A crawler's track belt is tensioned by a roller that slides up and down at the top of the track frame, and this guide leads one end of its axle. Datum is an M3 screw in the frame's plate, z = 0 on the plate's outer face. The plate is 2 mm thick, its rim reaches 5 mm above and below the screw, and only this one screw is available. Another guide sits opposite, on a plate 20 mm away. The axle end carries a spacer 6 mm in diameter, from z = -2 to 3, normally 12.6 mm below the screw; it must travel 1.5 mm up and 4 mm down, then stop. A slider plate moves with it, from z = 3 to 5.5 over the spacer, with a spring peg 18.1 mm below the screw. Its two lips run along the guide's sides, 12.6 mm apart, and reach down to z = 0.3. The spring measures 23 mm inside its hooks, pulls downward with up to 4.3 N, and needs its lower anchor here. Dust and damp are normal. Twenty a year.

A slot, two stops, a spring anchor and a grip on the rim in one small piece suit printing, so the guide is sintered in PA12. The nylon slides dry and doesn't rust.

With only one screw it would swing. A hollow head above the rim and a step below it therefore close on the plate's edges with 0.25 mm of play. The head has 1.2 mm walls and reaches almost to the middle of the gap, where the opposite one ends 0.5 mm away.

The slot is 6.6 mm wide and 11.5 mm long. Its ends stop the 6 mm spacer after exactly 1.5 mm up and 4 mm down. Around it the leg is 12 mm wide, then it narrows to 7 mm toward the spring anchor.

The leg is 4.4 mm thick, 0.3 mm short of the spacer's ends on each face, so the slider doesn't clamp it. A post lifts the lower peg level with the slider's. At 4.3 N the post's root sees only about 4 MPa.

The model, in OpenSCAD:

```openscad
// Tension guide. z = 0 lies on the plate's outer face, the origin at its screw; head and leg reach over and under the rim.

$fn = 96;
eps = 0.01;

M3_WIDE = 3.4;
EDGE_BREAK = 0.3;
RIM_R = 69;
RIM_DEPTH = 10;
OVAL_T = 2;
OVAL_GAP = 20;
TENSION_RISE = 56.4;
TENSION_UP = 1.5;
TENSION_DOWN = 4;
GUIDE_W = 7;
GUIDE_WIDE = 12;
GUIDE_T = 2.7;
GUIDE_IN = 1.7;
GUIDE_L = 42;
GUIDE_HEAD_W = 11;
GUIDE_HEAD_H = 10;
GUIDE_WALL = 1.2;
SLIDER_T = 2.5;
PRINT_PLAY = 0.5;
SLIDE_PLAY = 0.3;
RUNNER_D = 6;  // the spacer that runs in the guide's slot
RUNNER_L = 5;
SLIDER_SEAT = RUNNER_L - OVAL_T;  // above the plate's outer face
PEG_D = 2.4;
PEG_HEAD_D = 3.4;
PEG_HEAD_H = 1;
PEG_NECK = 1;
PEG_DROP = 5.5;
SPRING_FITTED = 23;

reach = OVAL_T + OVAL_GAP / 2 - PRINT_PLAY / 2;
rim = RIM_DEPTH / 2 + PRINT_PLAY / 2;
runner = TENSION_RISE - RIM_R;
peg_y = TENSION_RISE - PEG_DROP - SPRING_FITTED + PEG_D - RIM_R;
slot_end = runner - TENSION_DOWN - RUNNER_D / 2;
end_r = 2;
head_r = 1;
edge = concat(
    [
        [GUIDE_W / 2, rim + 1],
        [GUIDE_W / 2, -rim + 2.5],
        [GUIDE_WIDE / 2, -rim],
        [GUIDE_WIDE / 2, slot_end + 1],
        [GUIDE_W / 2, slot_end - 3]
    ],
    [for (i = [0:24]) let (a = i * 90 / 24)
        [GUIDE_W / 2 - end_r + end_r * cos(a), -GUIDE_L + end_r - end_r * sin(a)]]
);

// Stands on z = 0; the spring's hook lies under its head.
module spring_peg() {
    translate([0, 0, PEG_NECK]) {
        cylinder(d = PEG_HEAD_D, h = PEG_HEAD_H - EDGE_BREAK);
        translate([0, 0, PEG_HEAD_H - EDGE_BREAK])
            cylinder(r1 = PEG_HEAD_D / 2, r2 = PEG_HEAD_D / 2 - EDGE_BREAK, h = EDGE_BREAK);
    }
    translate([0, 0, -eps])
        cylinder(d = PEG_D, h = PEG_NECK + 2 * eps);
}

// Lies along y, centred; length is taken over its round ends.
module slot(length, width) {
    hull()
        for (s = [-1, 1])
            translate([0, s * (length - width) / 2])
                circle(d = width);
}

module leg() {
    difference() {
        polygon(concat(
            [for (p = edge) [-p[0], p[1]]],
            [for (i = [len(edge) - 1:-1:0]) edge[i]]
        ));
        circle(d = M3_WIDE);
        translate([0, runner + (TENSION_UP - TENSION_DOWN) / 2])  // its ends stop the runner
            slot(TENSION_UP + TENSION_DOWN + RUNNER_D, RUNNER_D + 2 * SLIDE_PLAY);
        translate([0, (slot_end + peg_y - 0.5) / 2])
            slot(slot_end - peg_y - 5.5, M3_WIDE);
    }
}

module guide() {
    difference() {
        union() {
            difference() {
                translate([0, 0, -GUIDE_IN])
                    linear_extrude(GUIDE_IN + GUIDE_T)
                        leg();
                translate([-GUIDE_WIDE / 2 - eps, -rim, -OVAL_T])
                    cube([GUIDE_WIDE + 2 * eps, 2 * rim, OVAL_T]);
            }
            translate([0, rim + GUIDE_HEAD_H / 2, -reach])
                linear_extrude(GUIDE_T + reach)
                    offset(r = head_r)
                        square([GUIDE_HEAD_W - 2 * head_r, GUIDE_HEAD_H - 2 * head_r], center = true);
        }
        // hollow, open toward the other guide
        translate([-GUIDE_HEAD_W / 2 + GUIDE_WALL, rim + GUIDE_WALL, -reach - GUIDE_WALL])
            cube([GUIDE_HEAD_W - 2 * GUIDE_WALL, GUIDE_HEAD_H - 2 * GUIDE_WALL, GUIDE_T + reach]);
    }
    translate([0, peg_y, 0]) {
        cylinder(d = PEG_HEAD_D, h = SLIDER_SEAT + SLIDER_T);
        translate([0, 0, SLIDER_SEAT + SLIDER_T])
            spring_peg();
    }
}

guide();
```
